The middle floor of a carrier's load deck is a 2.5 mm sheet, 268 mm wide, whose rear edge needs support. Below it run two lengthwise channels with their webs 200 mm apart and their outer edges 280 mm apart; their tops lie 20 mm under the floor. Hydraulic hoses pass between the channels, 2 mm below those tops. A log's end can put 2 kN on the middle of the edge. The support may take up to 50 mm of the deck's length ahead of the edge. Outdoor use, 100 a year.

The 20 mm between channels and floor sets the height, and the hoses rule out anything deeper. I lay a 40 x 20 x 2 mm hollow section flat in that space. It rests on both channels, and its 40 mm width gives the floor a broad seat to be welded to.

Between the webs, 2 kN at the middle makes 2,000 × 200 / 4 = 100 N m. The section modulus this way up is 1.38 cm³, so the stress is 73 MPa in S355.

It is sawn square to 280 mm, flush with the channels' outer edges, where it is welded. It needs no holes, and it is powder coated with the deck.

The model, in FreeCAD:

```python
"""Floor rib."""

import FreeCAD as App
import Part
from FreeCAD import Vector

RIB = (40, 20, 2)
RUNNER = (70, 40, 4)
RUNNER_Y = 100


def rounded_bar(w, h, radius, length):
    """A solid bar along z, centred on the axis, with its long edges rounded."""
    bar = Part.makeBox(w, h, length, Vector(-w / 2, -h / 2, 0))
    long_edges = [e for e in bar.Edges if abs(e.CenterOfMass.z - length / 2) < 1e-6]
    return bar.makeFillet(radius, long_edges)


def box_tube(w, h, wall, length):
    """A hollow section along z, w along x, with square ends."""
    outer = rounded_bar(w, h, 1.5 * wall, length)
    inner = rounded_bar(w - 2 * wall, h - 2 * wall, 0.5 * wall, length)
    return outer.cut(inner)


result = box_tube(*RIB, 2 * (RUNNER_Y + RUNNER[1]))
Part.show(result)
```
